- Spacer that holds two frame plates of an underwater vehicle parallel.
- Measured from the lower plate's upper face, the other plate starts at 56 mm. Both are 4 mm thick, with a 5.5 mm hole on the spacer's axis.
- At four of the eight places, the foot of a carrying handle surrounds the spacer. The foot is 24 mm wide and needs at least 5 mm of wall on each side.
- When two people lift the vehicle, a foot pries the plates apart and pulls up to 350 N along the spacer.
- Immersed in sea water.
- 80 a year.

Eighty a year suit plain bar work: 6061-T6, turned to 12 mm diameter and 56 mm length, with 0.5 mm chamfers.

The handle's foot would allow nearly 14 mm. Twelve is enough, because it leaves 3.5 mm of metal round an M5 thread. On that section, 93 mm², 350 N is under 4 MPa.

Each end is tapped M5, 12 mm deep, so ordinary screws hold it through both plates. The two drillings leave about 25 mm of solid bar between them. Both ends are alike, so it cannot be fitted the wrong way up.

CAD program (FreeCAD, mm):

```python
"""Pillar."""

import FreeCAD as App
import Part
from FreeCAD import Vector

GAP = 28
PILLAR_D = 12
LENGTH = 2 * GAP
THREAD, DEPTH = 5, 12
PITCH = 0.8
BREAK = 0.5
Z = Vector(0, 0, 1)


def drilled_size(d, depth):
    """Diameter and depth of the drill that starts the hole."""
    return round(d - PITCH, 2), depth + 3 * PITCH


def tapped_bore(d, depth):
    core, deep = drilled_size(d, depth)
    thread = Part.makeCylinder(d / 2, depth)
    drill = Part.makeCylinder(core / 2, deep)
    tip = Part.makeCone(core / 2, 0, 0.3 * core, Vector(0, 0, deep))
    return thread.multiFuse([drill, tip]).removeSplitter()


post = Part.makeCylinder(PILLAR_D / 2, LENGTH)
rims = [e for e in post.Edges if isinstance(e.Curve, Part.Circle)]
post = post.makeChamfer(BREAK, rims)

bottom_bore = tapped_bore(THREAD, DEPTH)
top_bore = bottom_bore.mirror(Vector(0, 0, LENGTH / 2), Z)

result = post.cut(bottom_bore).cut(top_bore)
Part.show(result)
```
